- The hollow spindle that turns a slanted glue tip and carries silicone to it at up to 7 bar. It must slide out for cleaning.
- Heights are from the upper bearing's top face, up positive.
- Bearings 8 × 16 × 5 mm: from 0 to -5 and from -33 to -38. Their inner rings are 10.6 mm outside.
- Between them: a belt pulley and two loose spacers, bore 8 mm. The pulley's M3 set screw presses at -23.5.
- Below: a nozzle with an M8 × 1 female thread, 10.5 mm deep. Its face must clamp the lower inner ring at -38.
- Above: a fixed valve with a 5 mm spigot that ends at +16. The valve's nose is at +27. Seal: an O-ring 5 × 1.5 mm.
- A homing flag 1.5 mm thick, centred at +9.25, sits on it.
- Torque: 0.9 N m at most. 300 a year.

Wet silicone and frequent cleaning call for stainless steel; grade 303 turns well. Both bearing seats are turned in one chucking, so they run true to each other, at 7.99 mm for a slip fit.

A 10.5 mm shoulder rests on the upper inner ring without touching the shield. The flag sits on the same diameter, against a 13 mm head.

The M8 × 1 thread ends in a 6.7 mm relief that runs 1 mm up into the lower bearing. Without it the nozzle could stop against the spindle before it clamped the ring. At the relief, with the 4 mm bore, 0.9 N m gives 16 × 900 × 6.7 / (π × (6.7⁴ - 4⁴)) = 17 MPa.

The head is bored 5.4 mm for the spigot. Its closed groove, 7.4 mm across, squeezes the O-ring to 1.2 mm, or 20%, and keeps it in place when the valve is lifted off. Flats 11 mm across take a spanner, and a small flat meets the set screw.

The part in CadQuery (millimetres):

```python
"""Stem. The hollow spindle of the R axis; it slides out of its bearings for cleaning. Its O-ring lies in a closed groove"""

import cadquery as cq

FLAG_T = 1.5
STEM_NECK = -38
STEM_D, STEM_TOP, STEM_FLAG_Z, STEM_BORE, STEM_THREAD, STEM_RELIEF, STEM_SHOULDER = 13, 26, 8.5, 4, 9, 6.7, 10.5
PULLEY_FLAT = 3.5
PULLEY_FLAT_Z = (-26.5, -20.5)
STEM_DRAW = 1  # the thread's relief runs up into the lower bearing, so that the nozzle clamps the rings
STEM_FLATS = 11
FLATS_L = 7
SWIVEL_BORE, SWIVEL_DEPTH, SWIVEL_GROOVE, SWIVEL_RING_Z = 5.4, 11, 7.4, (22.5, 24.5)
RELIEF_L = 2
BEARINGS = {685: (5, 6.9, 7.3, 11, 5), 688: (8, 10.6, 11, 16, 5)}  # bore, inner ring, outer ring, outside, width
SLIP = 0.02


def flats(across, zs):
    """Two flats for a spanner."""
    return (
        cq.Workplane("XY", origin=(0, 0, zs[0]))
        .pushPoints([(-0.75 * across, 0), (0.75 * across, 0)])
        .rect(across / 2, 2 * across)
        .extrude(zs[1] - zs[0])
    )


STEM_END = STEM_NECK - STEM_THREAD

seat, under, bore, (low, high) = (BEARINGS[688][0] - SLIP / 2) / 2, STEM_FLAG_Z + FLAG_T, SWIVEL_BORE / 2, SWIVEL_RING_Z
stem = (
    cq.Workplane("XZ")
    .polyline([
        (STEM_BORE / 2, STEM_END), (seat - 0.6, STEM_END), (seat, STEM_END + 0.6), (seat, STEM_NECK - RELIEF_L),  # M8x1
        (STEM_RELIEF / 2, STEM_NECK - RELIEF_L), (STEM_RELIEF / 2, STEM_NECK + STEM_DRAW),
        (seat, STEM_NECK + STEM_DRAW), (seat, 0), (STEM_SHOULDER / 2, 0), (STEM_SHOULDER / 2, under), (STEM_D / 2, under),
        (STEM_D / 2, STEM_TOP - 0.5), (STEM_D / 2 - 0.5, STEM_TOP), (bore, STEM_TOP),
        (bore, high), (SWIVEL_GROOVE / 2, high), (SWIVEL_GROOVE / 2, low), (bore, low),
        (bore, STEM_TOP - SWIVEL_DEPTH), (STEM_BORE / 2, STEM_TOP - SWIVEL_DEPTH),
    ])
    .close()
    .revolve(360, (0, 0, 0), (0, 1, 0))
)
stem = stem.cut(flats(STEM_FLATS, (STEM_TOP - FLATS_L, STEM_TOP)))

# for the pulley's set screw
pulley_flat = (
    cq.Workplane("XY", origin=(PULLEY_FLAT, 0, PULLEY_FLAT_Z[0]))
    .box(STEM_D, 2 * STEM_D, PULLEY_FLAT_Z[1] - PULLEY_FLAT_Z[0], centered=(False, True, False))
)
stem = stem.cut(pulley_flat)

result = stem
```
